One spring must hold the pose in ten joints of a toy robot: hips, knees, ankles, shoulders and elbows. It lies in the limb, and its nose drops into notches round the joint.

Requirements, with distances measured outward from the notched rim:
- Rim radius: 9.7 mm at knees and ankles, 9.0 at elbows, 6.35 at hips and shoulders.
- Notches: 0.6 mm deep, 45° flanks, 1.5 mm wide at the rim.
- Seats: two ledges 15.2 mm apart, with slots 17.8 mm long overall and 4.4 mm wide, from 1.75 to 2.85 mm.
- A window of 1.6 × 4.2 mm guides the nose. Behind the middle, 1 mm is free.
- Pivot play can move the rim away by 0.2 mm.
- To hold: 0.10 N m at an ankle, 0.055 at a hip, 0.05 at a shoulder.
- At hips and shoulders the stub slides in endwise past the nose.
- One million a year.

At the ankle, 0.10 N m on a radius of 9.7 mm is 10.3 N at the rim. On 45° flanks without friction the spring must push as hard. A moulded acetal leaf does it: 0.9 mm thick on the 15.2 mm span, it gives about 18 N/mm. On a tooth it is bent by 0.6 mm after the pivot's play, which makes 10.8 N. The same force at 6.35 mm gives 0.069 N m, enough for hip and shoulder.

The leaf is 9 mm wide in the middle and 4 mm at its ends, which spreads the strain along it; I estimate 1.2%. At rest it is bent by only 0.15 mm after the pivot's play, so it has little load to creep under.

The nose is 1.5 mm wide and 4 mm long, and stands 2.75 mm off the leaf. Its flanks match the notches. Its ends slope too, so that a stub can push it aside on the way in.

The part in FreeCAD (millimetres):

```python
"""Click spring. The leaf's face toward the notches is on z = 0. Drawn unloaded; the ends of its nose slope, so that a spigot slides in past it."""

import math
import FreeCAD as App
import Part
from FreeCAD import Vector

LEAD_IN = 0.5
LEAF_L, LEAF_W, LEAF_END_W, LEAF_T, LEAF_SPAN = 17.6, 9, 4, 0.9, 15.2  # it tapers toward its ends, and so is strained evenly
LEAF_GAP = 1.95
NOSE_W, NOSE_L, NOSE_TIP, NOSE_PRELOAD = 1.5, 4, 0.6, 0.35  # the play of the pivot takes 0.2 of the preload
NOTCH_FLANK = 45


def tan(angle):
    return math.tan(math.radians(angle))


def both(half):
    """A symmetric outline from one half of it."""
    return half + [(-u, v) for u, v in reversed(half)]


def rect(u0, v0, u1, v1):
    return [(u0, v0), (u1, v0), (u1, v1), (u0, v1)]


def outline(corners, z=0):
    """The closed wire through corners (u, v), at height z."""
    points = [Vector(u, v, z) for u, v in corners]
    return Part.makePolygon(points + points[:1])


slope = (NOSE_W - NOSE_TIP) / 2 * tan(NOTCH_FLANK)
tip = LEAF_GAP + slope + NOSE_PRELOAD

plan = both([(LEAF_END_W / 2, -LEAF_L / 2), (LEAF_END_W / 2, -LEAF_SPAN / 2), (LEAF_W / 2, -NOSE_W / 2), (LEAF_W / 2, NOSE_W / 2), (LEAF_END_W / 2, LEAF_SPAN / 2), (LEAF_END_W / 2, LEAF_L / 2)])
leaf = Part.Face(outline(plan)).extrude(Vector(0, 0, -LEAF_T))
# the upright edges at the leaf's two ends
corners = [e for e in leaf.Edges
           if abs(abs(e.CenterOfMass.y) - LEAF_L / 2) < 1e-4 and abs(e.CenterOfMass.z + LEAF_T / 2) < 1e-4]
leaf = leaf.makeFillet(LEAD_IN, corners)

nose = Part.makeLoft([outline(rect(-l / 2, -w / 2, l / 2, w / 2), z) for z, l, w in [(0, NOSE_L, NOSE_W), (tip - slope, NOSE_L - 0.05, NOSE_W - 0.05), (tip, NOSE_L - 1.4, NOSE_TIP)]], True, True)

result = leaf.fuse(nose).removeSplitter()
Part.show(result)
```
